- Takes the torque of a hollow-shaft gearbox out through a robot's side plate to a chain sprocket and a track wheel.
- Datum: the plate's outer face, z outward.
- Gearbox: 25 mm bore with an 8 mm keyway, z = -142 to -58. It also serves as the second bearing, with its middle at z = -100.
- Bearing 3205, 25 × 52 × 20.6, outboard face at z = -4, pressed on from inboard.
- Shaft seal for 32 mm, z = -3 to 4.
- Sprocket: 25 mm bore with an 8 mm keyway, z = 14.4 to 42.4; chain line at z = 18.
- Track wheel: same bore and keyway, from the sprocket to z = 73. A washer with an M8 screw closes the stack.
- Rated torque 60 N m; peak torque 145 N m, with up to 5.9 kN of chain pull. 150 rpm.
- 50 a year, for dry outdoor use.

The chain pulls outside the bearing, so the axle bends and twists at once. The gearbox's reaction is 5.9 × 32.3 / 85.7 = 2.2 kN, which gives 168 N m at the bearing's circlip groove. There the shaft is 23.9 mm, and bending and torsion combine to about 155 MPa, about half the 305 MPa at which normalised C45 bar of this size yields.

The axle turns under the pull, so its bending reverses with every turn, and the sharp groove raises it about 2.5 times. At the peak that makes 125 × 2.5 = 310 MPa, over the 250 MPa or so that C45 bears without end; at the rated 60 N m it is 130 MPa. The peak is therefore for starts and obstacles, not for steady running, which would in time crack the axle at the groove.

The axle is turned from bar, 210.5 mm long. A 32 mm collar from z = -4 to 14.4 does three jobs: it stops the bearing, carries the seal's lip, and takes the thrust of the clamped sprocket and wheel. The bearing's seat is 25.01 mm for a press fit, and the shaft inboard of it is 24.98 mm so that the bearing slides up to it.

One 63 mm key serves both sprocket and wheel. Its seat starts in the collar, 3.4 mm clear of the seal. A 56 mm key drives from the gearbox. The tip ends 0.5 mm short of the wheel's face, so the M8 screw clamps the stack and not the axle.

The part in CadQuery (millimetres):

```python
"""Drive axle."""

import cadquery as cq

CLIP_GROOVE, CLIP_WIDE = 23.9, 1.3  # DIN 471: the groove's diameter and width
TIGHT = 0.006  # a bearing's seat is m5, and so much larger in radius
SIDE_X = 158
SIDE_T = 10
TRACK_X = 214
TRACK_W = 54
END_WHEEL_DISH = 10
CHAIN_X = 176
TOOTH_W = 7.2
AXLE_D = 25
COLLAR_D = 32
DRIVE_BEARING = (25, 52, 20.6)
BEARING_TOP = -4
DRIVE_AT = BEARING_TOP - DRIVE_BEARING[2]
CHAIN_AT, WHEEL_AT = CHAIN_X - SIDE_X, TRACK_X - TRACK_W / 2 - SIDE_X
SPROCKET_AT = CHAIN_AT - TOOTH_W / 2
WHEEL_END = WHEEL_AT + TRACK_W
# DIN 6885 A: wide, long, at, sunk
WHEEL_KEY = (8, 63, SPROCKET_AT + 24.5, 4)  # one round end lies in the collar, the other 2 short of the axle's tip
MOTOR_KEY = (8, 56, -102, 4)
MOUNT_L = 46
GEARBOX_L = 88
PITCH = {8: 1.25}
EDGE = 0.5  # lead-in chamfer


def keyseat(wide, long, at, sunk):
    """The seat of a parallel key, on the axle's +x side."""
    return (
        cq.Workplane("YZ", origin=(AXLE_D / 2 - sunk, 0, at))
        .slot2D(long, wide, 90)
        .extrude(COLLAR_D / 2)
    )


JOURNAL = (AXLE_D - 0.02) / 2  # g6 under hubs and bushes
MOUNT_FACE = -SIDE_T - MOUNT_L
DRIVE_END = MOUNT_FACE - GEARBOX_L + 6
WHEEL_TIP = WHEEL_END - END_WHEEL_DISH - 0.5

seat = DRIVE_BEARING[0] / 2 + TIGHT
size, deep = 8, 18  # the thread in the wheel's end

# Half the section of the turned piece, from its corners (radius, z)
section = [
    (0, DRIVE_END),
    (JOURNAL - 1, DRIVE_END),
    (JOURNAL, DRIVE_END + 1),
    # the bearing's seat, after its circlip's groove
    (JOURNAL, DRIVE_AT - CLIP_WIDE),
    (CLIP_GROOVE / 2, DRIVE_AT - CLIP_WIDE),
    (CLIP_GROOVE / 2, DRIVE_AT),
    (seat, DRIVE_AT),
    (seat, BEARING_TOP),
    # the collar
    (COLLAR_D / 2 - 0.8, BEARING_TOP),
    (COLLAR_D / 2, BEARING_TOP + 0.8),
    (COLLAR_D / 2, SPROCKET_AT - EDGE),
    (COLLAR_D / 2 - EDGE, SPROCKET_AT),
    # the wheel's journal
    (JOURNAL, SPROCKET_AT),
    (JOURNAL, WHEEL_TIP - 1),
    (JOURNAL - 1, WHEEL_TIP),
    (0, WHEEL_TIP),
]

result = (
    cq.Workplane("XZ")
    .polyline(section)
    .close()
    .revolve(360, (0, 0, 0), (0, 1, 0))
    .faces(">Z")
    .workplane(origin=(0, 0, WHEEL_TIP))
    .cboreHole(round(size - PITCH[size] + 0.001, 1), size, deep, deep + 4 * PITCH[size])
    .cut(keyseat(*WHEEL_KEY))
    .cut(keyseat(*MOTOR_KEY))
)
```
